A spring throws a tap selector from contact to contact through this crank and a Geneva wheel. Datum: crank axis, wheel's underside z = 0, mm, crank at rest.

- Wheel: axis at (−62, 0), 8 thick, 45° a step, slots 8.4 wide, locking arcs of radius 16.2.
- Spindle 15.95 thick from above, ending at z 17.8 with an 18 mm washer and M6 screw. Its shoulder is at z 60.2.
- A slip bush, 16 × 26 × 20, must drag between crank and spindle with 0.5 N m.
- Spring: inside radius 17.4; its 4.2 mm leg is held at (19.5, −19).
- A sprung 8 mm ball at +y, z 15, reaches in to radius 33 with 66 N, and 18 N more for each mm that it is pushed back. It must let the crank turn 120° each way, then hold it while the spring winds to 3.3 N m.
- An 8 mm dog at radius 27, which turns with the spindle, stands at +y at rest and ends at z 63, then pushes the crank free; the ball must not brake the throw.
- The wheel loads the crank with 870 N.
- In oil, 60 a year.

For a 45° step at 62 mm the driving pin must stand at 62 × sin 22.5° = 23.7 mm. It is an 8 mm hardened pin pressed into a disc 10 mm thick. 870 N at the wheel's middle, 6 mm below the disc, bends it to about 104 MPa.

Under the disc a lobe of radius 16 mm runs in the wheel's locking arcs with 0.2 mm of play. It is cut away on the pin's side, so the wheel can turn only while the pin drives it.

The disc's rim, 70 mm across, is the latch. A track 2 mm deep lets the ball pass for 120° each way and ends in steps that hold the crank. Beyond them the rim is cut down to the ball's reach again, so the throw is not braked. At a step's tip the ball presses with 73 N on a slope of 51°, 37.4 mm from the axis, which holds 73 × tan 51° × 37.4 = 3.4 N m without friction. Spring and slip bush push with 3.3 + 0.5 = 3.8 N m, so the latch needs the ball's friction: with a coefficient of 0.1, or 6°, it holds 73 × tan 57° × 37.4 = 4.2 N m.

The spindle's dog pushes on an 8 × 70 mm dowel, pressed into the disc at (0, −27) and standing up to z 80. The two meet after 163°, when the spring is wound to 3.3 N m.

The hub, 31 mm thick, fits inside the spring and holds the slip bush. The blank is turned from 42CrMo4 and milled in one set-up, then nitrided against wear, and its bores are ground.

The model, in CadQuery:

```python
"""Geneva crank. Its pin drives the wheel once a turn; its lobe locks the wheel for the other 225 degrees, in which the damper brings the crank to rest after its throw.
The model's z = 0 is the disc's underside, 10 mm above the wheel's underside, from which the brief counts. TUBE_TOP, GENEVA_Z and CRANK_Z count from the underside of the tap changer's head plate."""

import math
import cadquery as cq

PRESS = 0.02  # a dowel's hole is reamed so much under
WIDE_WASHER_D = 18  # ISO 7093 for M6; bore and thickness as the plain one
TUBE_TOP = -143
TAP_STEP = 45
GENEVA_C = 62
GENEVA_Z = TUBE_TOP + 9
GENEVA_PIN = 8
GENEVA_LOCK = 16
CRANK_R = GENEVA_C * math.sin(math.radians(TAP_STEP / 2))
GENEVA_R = math.hypot(GENEVA_C * math.cos(math.radians(TAP_STEP / 2)), GENEVA_PIN / 2)
CRANK_D = 70
CRANK_Z = GENEVA_Z + 10
CRANK_T = 10
CRANK_HUB_H = 50
CRANK_SEAT = 8
ARBOR_R = 15.5
DAMPER_D = 26
DAMPER_SEAT = 22
SPINDLE_D = 16
KEEPER_RECESS = WIDE_WASHER_D + 1
STORE_R = 19.5
STORE_WIRE = 4.2
STORE_LEG = 19
STORE_PIN_D = 4
STORE_PINS = [(STORE_R + side * (STORE_WIRE + STORE_PIN_D + 0.1) / 2, STORE_LEG) for side in (-1, 1)]
LATCH_DROP = 2
LATCH_ROOT = 5
THROW_ARC, THROW_RAMP = 27, 25  # degrees each way: between the two teeth the track is level, then rises to their tips
FREE_TURN = 120  # the crank follows the motor so far each way, until its step meets the latch
DOG_D = 8
DOG_R = 27


def polar(r, angle):
    return r * math.cos(math.radians(angle)), r * math.sin(math.radians(angle))


CRANK_PIN = (CRANK_R, 0)
CRANK_DOG = (0, -DOG_R)
CRANK_SPRING_HOLES = [(x, -y) for x, y in STORE_PINS]


def crank_blank():
    """Hub, disc and lock ring, recessed from above for the damper and from below for the keeper washer."""
    bore, seat, recess, low = SPINDLE_D / 2, (DAMPER_D - PRESS) / 2, KEEPER_RECESS / 2, GENEVA_Z - CRANK_Z
    return (
        cq.Workplane("XZ")
        .polyline([(recess, low), (GENEVA_LOCK, low), (GENEVA_LOCK, 0), (CRANK_D / 2, 0), (CRANK_D / 2, CRANK_T), (ARBOR_R, CRANK_T), (ARBOR_R, CRANK_HUB_H),
                   (seat, CRANK_HUB_H), (seat, CRANK_HUB_H - DAMPER_SEAT), (bore, CRANK_HUB_H - DAMPER_SEAT), (bore, CRANK_SEAT), (recess, CRANK_SEAT)])
        .close()
        .revolve(360, (0, 0, 0), (0, 1, 0))
    )


floor = CRANK_D / 2 - LATCH_DROP

wheel_clearance = (
    cq.Workplane("XY", origin=(GENEVA_C, 0, GENEVA_Z - CRANK_Z))
    .circle(GENEVA_R + 1)
    .extrude(CRANK_Z - GENEVA_Z)
)

# the latch's track, with a step at each end
start, end = 90 - FREE_TURN, 90 + FREE_TURN
middle, top = floor + LATCH_ROOT, floor + 2 * LATCH_ROOT
cap = math.hypot(middle, LATCH_ROOT)
cap_turn = math.degrees(math.atan2(LATCH_ROOT, middle))
latch_track = (
    cq.Workplane("XY")
    .moveTo(*polar(floor, start))
    .threePointArc((0, floor), polar(floor, end))
    .threePointArc(polar(cap, end + cap_turn), polar(top, end))
    .threePointArc((0, top), polar(top, start))
    .threePointArc(polar(cap, start - cap_turn), polar(floor, start))
    .close()
    .extrude(CRANK_T)
)

x, y = polar(floor / math.cos(math.radians(THROW_RAMP)), THROW_ARC + THROW_RAMP - 90)  # the ball must not brake the throw
throw_track = (
    cq.Workplane("XY")
    .moveTo(-x, -CRANK_D)
    .lineTo(-x, y)
    .lineTo(*polar(floor, -90 - THROW_ARC))
    .threePointArc((0, -floor), polar(floor, -90 + THROW_ARC))
    .lineTo(x, y)
    .lineTo(x, -CRANK_D)
    .close()
    .extrude(CRANK_T)
)

result = (
    crank_blank()
    .cut(wheel_clearance)
    .cut(latch_track)
    .cut(throw_track)
    .copyWorkplane(cq.Workplane("XY", origin=(0, 0, CRANK_T)))
    .pushPoints([CRANK_PIN])
    .hole(GENEVA_PIN - PRESS, CRANK_T)
    .pushPoints(CRANK_SPRING_HOLES)
    .hole(STORE_PIN_D - PRESS, CRANK_T)
    .pushPoints([CRANK_DOG])
    .hole(DOG_D - PRESS, CRANK_T)
)
```
